A steel pin, 12 mm in diameter, goes through both cheeks of a robot's knee fork. It has a head at one end. At the other we need a retainer that keeps it from sliding out.

Take the fork's outer face as zero. The pin's end is level with it and has an M5 thread 10 mm deep. The fork's boss round the pin is 22 mm across. A plastic guard passes 4 mm outside the face, so retainer and fastener together must stay below that.

The pin's working load is all crosswise. The retainer sees only the screw's tension and small side forces as the knee moves. It must come off for service. Two per robot, 300 a year.

With 4 mm of room, a normal screw head on a washer won't fit. I use a thick washer with a countersink, so that an M5 countersunk screw lies flush in it.

- It is 3.5 mm thick. The screw's head is 3.1 mm high, so it sinks in fully, and 0.5 mm is left to the guard.
- It is 16 mm across, 2 mm more than the pin all round. It catches on the fork's face and stays inside the 22 mm boss.
- The hole is 5.5 mm, opened to 11.2 mm at the top.

It is turned from 42CrMo4 bar in one clamping and parted off. Steel keeps the countersink from spreading under the screw. The outer edge has a 0.4 mm chamfer.

The model, in CadQuery:

```python
"""Rod pin washer."""

import cadquery as cq

CLEAR = {2: 2.4, 2.5: 2.9, 3: 3.4, 4: 4.5, 5: 5.5, 6: 6.6, 8: 9.0}  # ISO 273 medium
LEAD = 0.4  # lead-in chamfer
ROD_PIN_D = 12

WASHER_T = 3.5
d = ROD_PIN_D + 4
m = 5

washer = (
    cq.Workplane("XY")
    .circle(d / 2)
    .extrude(WASHER_T)
    .edges("<Z")
    .chamfer(0.2)
    .edges(">Z")
    .chamfer(LEAD)
    .faces(">Z")
    .workplane(origin=(0, 0, WASHER_T))
    .cskHole(CLEAR[m], 2.24 * m, 90)
)

result = washer
```
